Four M6 × 40 screws hold a steel plate under the printed nylon base of a prosthetic socket. They thread into an aluminium plate on the nylon's upper side. Nylon creeps, and the screws would lose their tension within months. Design the piece that stands round each screw and prevents this.

- Between the two metal plates the nylon is 25.3 mm thick, give or take the print's scatter; epoxy may fill up to 0.5 mm.
- Each screw pulls 6.3 kN.
- The screw's axis lies 7.5 mm from the steel plate's edge and 6 mm from the aluminium plate's, whose underside has a 1 mm chamfer, so that its flat ends 5 mm from the axis.
- All four in a socket must carry alike.
- Sweat may reach it.
- Needed: 1,200 a year.

Preload has to run from metal to metal, so a sleeve stands between the plates and is slightly longer than the nylon: 25.5 mm against 25.3. The plates then seat on the sleeves, and epoxy takes up the 0.2 mm and the print's scatter.

A 6.6 mm bore passes the M6 screw. With 10 mm outside, the section is 44 mm², and 6.3 kN press it with 142 MPa. The end faces lose a little to a 0.25 mm chamfer and see 172 MPa, still well below the yield of aluminium 6061-T6, about 276 MPa.

Bare, the sleeve would corrode where sweat wets it together with the steel plate. So it is anodised after facing, 0.01 mm thick, and the end that meets the steel gets a smear of sealant. The screws are tightened while the sealant is wet, so that it squeezes out from under the load and shuts the joint's rim. Half of the anodic layer grows outward, which makes the sleeve 0.01 mm longer over both ends; the four for a socket come from one bath, so that they grow alike.

It is drilled and parted from 10 mm bright bar, so the outside needs no cut. Both ends are faced, the second against a stop, so that the four sleeves in a socket differ by 0.02 mm at most. The screw's pull shortens a sleeve by only 0.05 mm (142 MPa / 69,000 MPa × 25.5 mm), and four sleeves of unequal length would leave one screw bearing on the nylon after all.

The part in FreeCAD (millimetres):

```python
"""Plate spacer."""

import FreeCAD as App
import Part
from FreeCAD import Vector

FOOT_H = 73
PYLON_H = 100
SOCKET_Z = FOOT_H + PYLON_H
DOME_R = 25
DOME_FOOT = 17
BUILD_H = 9.5  # from the nylon's underside down to the crown of a dome that the steel plate carries
SOCKET_DOME_Z = SOCKET_Z - BUILD_H + DOME_R
PLATE_T = 5
PLATE_HOLE = 6.6
ANCHOR_T = 10
SPACER_D = 10
LEAD_IN = 0.5
FLOOR_Z = 39
PLATE_RECESS = PLATE_T + SOCKET_DOME_Z - DOME_FOOT - SOCKET_Z
SPACER_L = FLOOR_Z - ANCHOR_T - PLATE_RECESS  # as faced, before anodising

spacer = Part.makeCylinder(SPACER_D / 2, SPACER_L)
rims = [e for e in spacer.Edges if isinstance(e.Curve, Part.Circle)]
spacer = spacer.makeChamfer(LEAD_IN / 2, rims)
spacer = spacer.cut(Part.makeCylinder(PLATE_HOLE / 2, SPACER_L + 2, Vector(0, 0, -1)))

result = spacer
Part.show(result)
```
